On the front of a fuse switch's carrier, a circuit board for 230 to 690 V needs a cover that people can touch; 30,000 a year, at -25 to 55 °C. With heights from the fuses' middle and depths forward from the board's front, the board is 81.2 mm wide and runs from 43.4 mm down to 32.9 mm up, with 3.2 mm holes at ±16.5 mm across, 12 mm up and 30.5 mm down; four light rods, 3 mm thick with 4.8 mm collars 14.4 mm forward, show 39.7 mm down at 7.7, 15.7, 23.7 and 31.7 mm right; and a signal plug 11.1 mm high enters from below, within 5 to 13.8 mm left. The cover meets the carrier's arched front, of 1350 mm radius, traps a window's bar that ends 35.2 mm up, leaves the panes free above 37 mm, and may reach 50 mm forward. The arch is foremost 65 mm up, 15.6 mm behind the board's front; from 41 to 51.7 mm each side of the middle, the carrier's rails rise from it by up to 2.5 mm forward.

A shell open to the rear covers the board without a joint on the touched side. It is moulded in flame-retardant PC-ABS with 2 mm walls, and only the plug's opening needs a slide in the mould.

The side walls locate the board with about 0.3 mm of play. Four bosses reach to the board's front and take 2.9 mm tapping screws from behind, so no screw shows or can be undone from the front. The bosses taper from 6.4 to 5.9 mm across, at least twice the screw, which leaves enough wall round the thread.

Four sleeves aim the light rods at their lamps. Each has a 3.4 mm bore and ends 14.4 mm in front of the board, where the rod's collar rests on it.

A shroud surrounds the signal plug and reaches 5 mm below the housing. The rear edge follows the carrier's arch with a 0.25 mm gap, and the top edge, 36.3 mm up, laps the window's bar.

The model, in FreeCAD:

```python
"""Monitor housing.

Seen from the front, x runs right from the middle, y to the rear and z up from the fuses' middle; the board's front lies at y = -55.6.
"""

import FreeCAD as App
import Part
from FreeCAD import Vector
from math import atan2, cos, radians, sin, tan

DRAFT, WALL, PLAY = 0.6, 2, 0.25
WALL_R, RIB_R = WALL / 2, WALL / 4  # inside corners between walls, and at ribs and seats
POLE_PITCH = 33
PARTITION = POLE_PITCH / 2
TAPPING_PILOT = 2.45
CARRIER_HALF = 51.7
BAY_HALF = 41
FRONT, CROWN_R, CROWN_Z, RAIL_RISE = -40, 1350, 65, 2.5
MONITOR_HALF, MONITOR_TOP, MONITOR_BOTTOM = 43.2, 36.3, -46
FACE_TOP, FACE_TILT, FACE_HALF = (-83.5, 30), 2.6, 35
SHROUD_X, SHROUD_BOTTOM = (-16, 1.5), -51
LAMPS, LAMP_Z, LAMP_D = tuple(7.7 + 8 * k for k in range(4)), -39.7, 3.2
PIPE_SEAT = -70
PIPE_SLEEVE = 5.6
BOARD_Y = -54
BOARD_THICK = 1.6
POSTS = [(x, z) for z in (12, -30.5) for x in (-PARTITION, PARTITION)]


def outline(*corners):
    points = [Vector(*corner) for corner in corners]
    return Part.Face(Part.makePolygon(points + points[:1]))


def block(x, y, z):
    """A drafted box: it narrows upward, from the first size of z to the second."""
    t = (z[1] - z[0]) * tan(radians(DRAFT))
    wedge = Part.makeWedge(x[0], z[0], -y[1], -y[1] + t, x[0] + t,
                           x[1], z[1], -y[0], -y[0] - t, x[1] - t)
    return wedge.rotated(Vector(0, 0, 0), Vector(1, 0, 0), 90)


def pins(places, d, start, end, draft=DRAFT):
    """Round bosses or cored holes along y; they narrow from start to end by the draft."""
    height = abs(end - start)
    tip = d / 2 - height * tan(radians(draft))
    return [Part.makeCone(d / 2, tip, height, Vector(x, start, z), Vector(0, end - start, 0)) for x, z in places]


def crown(inset, rise=0):
    """All that lies behind the carrier's arched front, set back by inset; the rails rise toward their outer edges."""
    front, edge = FRONT + inset, BAY_HALF + 3 * (CARRIER_HALF - BAY_HALF)
    profile = outline((-edge, front + 100, CROWN_Z), (edge, front + 100, CROWN_Z), (edge, front - 3 * rise, CROWN_Z),
                      (BAY_HALF, front, CROWN_Z), (-BAY_HALF, front, CROWN_Z), (-edge, front - 3 * rise, CROWN_Z))
    return profile.revolve(Vector(0, FRONT + CROWN_R, CROWN_Z), Vector(1, 0, 0), 10)


def monitor_form(inset):
    """The monitor's outside, or with an inset its inside."""
    half, (face, brow) = MONITOR_HALF - inset, FACE_TOP

    # Front with its rounded corners, drawn flat and then tilted
    corner, radius = FACE_HALF + 1, 6
    turn = atan2(7, 50 - corner)
    t = radius * tan(turn / 2)
    right = [Vector(corner - t, 0, -100),
             Vector(corner - t + radius * sin(turn / 2), radius - radius * cos(turn / 2), -100),
             Vector(corner + t * cos(turn), t * sin(turn), -100)]
    left = [Vector(-p.x, p.y, p.z) for p in reversed(right)]
    back = Part.makePolygon([right[2], Vector(50, 7, -100), Vector(50, 60, -100),
                             Vector(-50, 60, -100), Vector(-50, 7, -100), left[0]])
    front = Part.Wire([Part.Arc(*left).toShape(), Part.LineSegment(left[2], right[0]).toShape(),
                       Part.Arc(*right).toShape()] + back.Edges)
    form = Part.Face(front).extrude(Vector(0, 0, 200))
    tilt = App.Placement(Vector(0, face + inset, brow), App.Rotation(Vector(1, 0, 0), FACE_TILT))
    form = form.transformed(tilt.toMatrix())

    # Drafted sides and bottom
    low, t = MONITOR_BOTTOM + inset, 60 * tan(radians(DRAFT))
    box = Part.makeWedge(-half + t, -90, low + t, low, -half,
                         half - t, -30, 45 - t, 45, half)

    # Arched roof
    start, end = Vector(-50, -30, MONITOR_TOP + 0.3 - inset), Vector(-50, -90, brow - 2 - inset)
    slope = Part.Arc(start, Vector(-50, -62, 34.3 - inset), end).toShape()
    above = Part.makePolygon([end, Vector(-50, -90, 50), Vector(-50, -30, 50), start])
    roof = Part.Face(Part.Wire([slope] + above.Edges)).extrude(Vector(100, 0, 0))

    return form.common(box.cut(roof))


housing = monitor_form(0)
housing = housing.makeFillet(0.7, [e for e in housing.Edges if e.CenterOfMass.z > 0 and e.CenterOfMass.y < FRONT])

# Shroud round the signal socket; its plug comes with the switchboard's wiring
x = SHROUD_X[0]
shroud = outline((x, -80, MONITOR_BOTTOM + 1), (x, -79.7, SHROUD_BOTTOM),
                 (x, BOARD_Y + 2, SHROUD_BOTTOM), (x, BOARD_Y + 2.2, MONITOR_BOTTOM + 1))
housing = housing.fuse(shroud.extrude(Vector(SHROUD_X[1] - SHROUD_X[0], 0, 0)))
housing = housing.makeFillet(RIB_R, [e for e in housing.Edges
                                     if e.Length > 20 and e.BoundBox.ZMin > MONITOR_BOTTOM - 1
                                     and any(abs(e.CenterOfMass.x - x) < 0.01 for x in SHROUD_X)])
pocket = block((SHROUD_X[0] + WALL, SHROUD_X[1] - WALL), (-78, BOARD_Y), (SHROUD_BOTTOM, MONITOR_BOTTOM + 0.3))
pocket = pocket.makeFillet(RIB_R, [e for e in pocket.Edges if e.CenterOfMass.z > SHROUD_BOTTOM + 0.1])
housing = housing.cut(pocket)
housing = housing.cut(block((SHROUD_X[0] + 2.2, SHROUD_X[1] - 6.5), (BOARD_Y - BOARD_THICK - 12.5, BOARD_Y - 0.5),
                            (MONITOR_BOTTOM - RIB_R, MONITOR_BOTTOM + 3)))  # passes an MC 1,5 plug, 11.1 high

# The upright edges beside the rounded front corners are smooth already
hollow = monitor_form(WALL)
hollow = hollow.makeFillet(WALL_R, [e for e in hollow.Edges if e.CenterOfMass.y < FRONT
                                    and (e.BoundBox.ZLength < 20 or abs(e.CenterOfMass.x) > FACE_HALF + 3)])
housing = housing.cut(hollow)
housing = housing.cut(crown(-PLAY, RAIL_RISE))

# Screw bosses, and sleeves that aim the light pipes at their lamps
for x, z in POSTS:
    wall = FACE_TOP[0] + WALL + (FACE_TOP[1] - z) * sin(radians(FACE_TILT))
    housing = housing.fuse(pins([(x, z)], 6.4, wall - 0.5, BOARD_Y - BOARD_THICK))
    housing = housing.cut(pins([(x, z)], TAPPING_PILOT, BOARD_Y - BOARD_THICK, wall + 0.3, 0.5))
# Feet of the bosses and floors of their holes
housing = housing.makeFillet(RIB_R, [e for e in housing.Edges
                                     if e.BoundBox.YMax < PIPE_SEAT and abs(e.CenterOfMass.x) < PARTITION + 4
                                     and POSTS[-1][1] - 4 < e.CenterOfMass.z < POSTS[0][1] + 4])
housing = housing.cut(pins(POSTS, 3.8, BOARD_Y - BOARD_THICK, BOARD_Y - BOARD_THICK - 1, 40))  # lead-ins
lamps = [(x, LAMP_Z) for x in LAMPS]
housing = housing.fuse(pins(lamps, PIPE_SLEEVE, -79, PIPE_SEAT))
housing = housing.cut(pins(lamps, LAMP_D + 0.2, PIPE_SEAT, -82))
housing = housing.cut([Part.makeCylinder((LAMP_D + 0.6) / 2, 2.2, Vector(x, -82, z), Vector(0, 1, 0)) for x, z in lamps])

result = housing
Part.show(result)
```
